On one side of a manual vacuum gate valve, this part joins the case to the customer's ISO-F 63 flange: 130 mm outside, four M8 screws on a 110 mm circle at 45° to the case's long axis, a 70 mm centring ring, and a clear 63 mm passage. Taking the port axis and the case's outer face as datum, the case wall has a 68.2 mm hole and its inner face lies 3 mm further in, two 8 mm posts butt on the flange's back 58 mm either side of the axis and 13.5 mm along the case, and the joint face may stand at most 18.5 mm out. It holds 1e-8 mbar against room air, is baked at 150 °C, and may carry a valve of up to 7.5 kg in any attitude; we build 400 a year.

An ISO-F port fixes the outside, the screw circle and the centring ring; thickness and the joint to the case are mine. I turn the flange from 304, which welds to the case, then drill and tap it.

It is 12.7 mm thick, inside the 18.5 mm allowed. That gives the M8 threads 12.7 / 8 = 1.6 diameters and leaves 8.2 mm of metal behind the 4.5 mm deep, 70 mm recess. The threads run right through, but the case wall stands behind them, so a screw may not reach deeper than the flange. The bore is 63.5 mm, for the clear 63 mm.

A 68 mm spigot centres the flange in the wall's hole with 0.1 mm all round. It is only 2 mm long and ends 1 mm short of the inner face. The seal weld then lies in that corner, on a ledge (68 − 63.5) / 2 = 2.25 mm wide, and closes the fit on the vacuum side, so the gap behind it can't feed gas into the valve.

The part in build123d (millimetres):

```python
"""Port flange."""

from build123d import *

FLANGE_D, FLANGE_T, FLANGE_EDGE, BORE = 130, 12.7, 0.8, 63.5
RECESS_D, RECESS_H = 70, 4.5  # takes the ISO 63 centring ring
PORT_PCD, PORT_THREAD = 110, 8
PORT_SPIGOT_D = 68
EDGE = 0.5
BEAD = 1  # room for the seal weld, below the case wall's inner face
WALL = 3
ON_BASE = (Align.CENTER, Align.CENTER, Align.MIN)


def disc(d, start, end, mode=Mode.ADD):
    """A cylinder on the z axis of the part in hand."""
    with Locations((0, 0, start)):
        Cylinder(d / 2, end - start, align=ON_BASE, mode=mode)


def rims(part, d, *heights):
    """The circular edges of one diameter at the given heights."""
    circles = part.edges().filter_by(GeomType.CIRCLE)
    return [e for e in circles if abs(2 * e.radius - d) < 1e-3 and any(abs(e.arc_center.Z - z) < 1e-3 for z in heights)]


spigot_d = PORT_SPIGOT_D

with BuildPart() as flange:
    disc(FLANGE_D, 0, FLANGE_T)
    chamfer(rims(flange, FLANGE_D, 0, FLANGE_T), FLANGE_EDGE)
    disc(spigot_d, BEAD - WALL, 0)  # ends short of the wall's inner face: the seal weld lies on this ledge
    with Locations((0, 0, FLANGE_T)):
        CounterBoreHole(BORE / 2, RECESS_D / 2, RECESS_H)
        with PolarLocations(PORT_PCD / 2, 4, 45):
            CounterSinkHole(PORT_THREAD / 2, (PORT_THREAD + EDGE) / 2, counter_sink_angle=90)

result = flange.part
```
